Each plug has two cable jaws, and each jaw needs a spring to swing it shut: 400,000 springs a year. The jaw turns 61° from closed to open on a 3 mm dowel. We want about 400 N mm on it when closed and no more than 700 when open, so that the plug can still be turned by hand.

The spring sits on a sleeve of 7.5 mm round the dowel, between two faces 22 mm apart, with 11.5 mm of diameter free. Seen from the dowel's axis, the jaw has a pocket 4.85 mm to the rear, 10.4 mm deep towards the cable. The fixed frame has a 2.2 mm wide slot through a wall 15.3 to 18.9 mm to the rear, 4.85 mm towards the cable. Pocket and slot lie 9.7 mm either side of the middle. Opening the jaw winds the spring tighter. Some damp gets in.

The torque has to stay fairly flat over 61°, which calls for many turns and a large preload. Fitted, with the jaw closed, the spring has 10.75 turns of 1.7 mm wire at a mean diameter of 9.7 mm. The rate is 206,000 × 1.7⁴ / (64 × 9.7 × 10.75) = 258 N mm per radian. Coiled a quarter turn short of that shape, with 10.5 turns of 9.93 mm mean diameter, it gives 405 N mm closed and 680 open.

Open, the bending stress is 32 × 680 / (π × 1.7³), about 1400 MPa. That is high for a spring left open in the box, so I use hard-drawn wire of the strongest grade, EN 10270-1 DH, stress-relieved after coiling. At 1.7 mm it has at least 2040 MPa of tensile strength, and 70% of that, the usual limit for a steady load, is 1430 MPa. The weaker grades would take a set.

The coil's bore is 8 mm. Wound by another 61° it shrinks to about 7.85, still free of the 7.5 mm sleeve. A pitch of 1.8 mm leaves 0.1 mm between turns, and the body is 21.1 mm long. The frame's leg is 19 mm, enough to pass through the wall, and the jaw's is 10 mm. Phosphate and oil protect it from damp.

CAD program (build123d, mm):

```python
"""Jaw spring. A torsion spring round the jaw's pivot, wound tighter as the jaw opens.

Drawn as fitted with the jaw closed, not as coiled. Z is the dowel's axis, with the origin midway
between the two faces; +X points to the cable and -Y to the rear.
"""

from build123d import *

COIL_WIRE = 1.7
COIL_D = 9.7
COIL_TURNS = 10.75
COIL_PITCH = 1.8
CAGE_LEG = 19
JAW_LEG = 10
COIL_Y = COIL_TURNS * COIL_PITCH / 2

with BuildPart() as part:
    with BuildLine() as wire:
        coil = Helix(COIL_PITCH, 2 * COIL_Y, COIL_D / 2, center=(0, 0, -COIL_Y))
        leg = Line(coil @ 0 - (0, CAGE_LEG, 0), coil @ 0)
        Line(coil @ 1, coil @ 1 + (JAW_LEG, 0, 0))
    with BuildSketch(Plane(leg @ 0, z_dir=leg % 0)):
        Circle(COIL_WIRE / 2)
    sweep(path=wire.wire(), is_frenet=True)

result = part.part
```
